Eight ribs carry an alternator's stator core inside a welded steel barrel and leave air passages behind it. Please design the two, opposite each other, that also keep the core from turning.

Radii are from the shaft axis, lengths from the rib's front end.
- Barrel: bore radius 306 mm.
- Core: 580.1 mm across, pressed in from the front. With its steel end rings (radius 289 mm) it fills 0 to 472 mm and must stop there.
- Notch along the core's back: 14.2 mm wide, floor at radius 286.1 mm, for standard 14 x 9 mm keys.
- Winding connections up to radius 283 mm go through ahead of the core.

A short circuit twists the core with 26 kN m, shared by these two ribs. The core must lie true to the registers at both ends of the frame, because the rotor's air gap is only 2 mm. The cooling air may be damp. We need 1,000 a year.

At a radius of 0.29 m, 26 kN m is 90 kN, or 45 kN a rib. I give each rib two keys in line, 160 mm long. Each key takes 22 kN on 146 x 3.5 mm, which is 44 MPa. Mild steel S235 bears that and welds readily to the barrel.

The rib is 30 x 20 mm flat bar, sawn to 481 mm. Welding will pull it out of place, so it is bored afterwards, in one setting with the frame's registers. The bore is 580 mm, 0.1 mm under the core, and opens by 1 mm in radius over the first 6 mm to let the core enter.

The bore ends at 472 mm. The last 9 mm of bar stay as a shoulder about 4 mm high, which catches the core's end ring.

The keyways are milled last, 5.5 mm deep, with 10 mm of bar left behind them. The front one starts 4 mm from the end, so its key guides the core from the start. Paint keeps off rust.

CAD program (build123d, mm):

```python
"""Keyed rib."""

from math import cos, radians, sin, sqrt
from build123d import *

BARREL_R = 314
BARREL_T = 8
BARREL_BORE_R = BARREL_R - BARREL_T
RIB_W, RIB_T, RIB_X, RIB_L = 30, 20, 329, 481
STATOR_KEY = (14, 9, 160)
STATOR_KEY_DEPTH = 5.5
STATOR_KEY_XS = (413, 700)
CORE_X = 335
CORE_L = 460
CORE_R = 290
CLAMP_RING_T = 6
UP = (Align.CENTER, Align.CENTER, Align.MIN)


def polar(r, angle):
    return r * cos(radians(angle)), r * sin(radians(angle))


def chord(r, offset):
    """Half the chord of a circle at that offset from its centre."""
    return sqrt(r * r - offset * offset)


def section(points, plane=Plane.XZ):
    """A closed outline of (u, v) or (u, v, corner radius); on the usual plane it is a half section (r, z)."""
    with BuildSketch(plane) as s:
        with BuildLine():
            Polyline([p[:2] for p in points], close=True)
        make_face()
        for u, v, r in (p for p in points if len(p) == 3):
            fillet(s.vertices().sort_by_distance((u, v, 0))[0], r)
    return s.sketch


def wall_plane(r, angle, z):
    """Tangent to a round piece: its x along the axis, its z outward."""
    return Plane((*polar(r, angle), z), x_dir=(0, 0, 1), z_dir=(*polar(1, angle), 0))


def rib_bore():
    """The ribs are bored in the frame, from a lead-in up to a shoulder for the core."""
    return [(CORE_R + 1, 0), (CORE_R, CORE_X - RIB_X), (CORE_R, CORE_X + CORE_L + CLAMP_RING_T - RIB_X)]


def bored_rib():
    with BuildPart() as p:
        with Locations((chord(BARREL_BORE_R, RIB_W / 2) - RIB_T / 2, 0)):
            Box(RIB_T, RIB_W, RIB_L, align=UP)
        revolve(section([(0, 0), *rib_bore(), (0, rib_bore()[-1][1])], Plane.YZ), Axis.Z, mode=Mode.SUBTRACT)
    return p.part


width, _, length = STATOR_KEY
with BuildPart() as p:
    add(bored_rib())
    with BuildSketch(*[wall_plane(CORE_R + STATOR_KEY_DEPTH, 0, x - RIB_X) for x in STATOR_KEY_XS]):
        SlotOverall(length, width)
    extrude(amount=-RIB_T, mode=Mode.SUBTRACT)

result = p.part
```
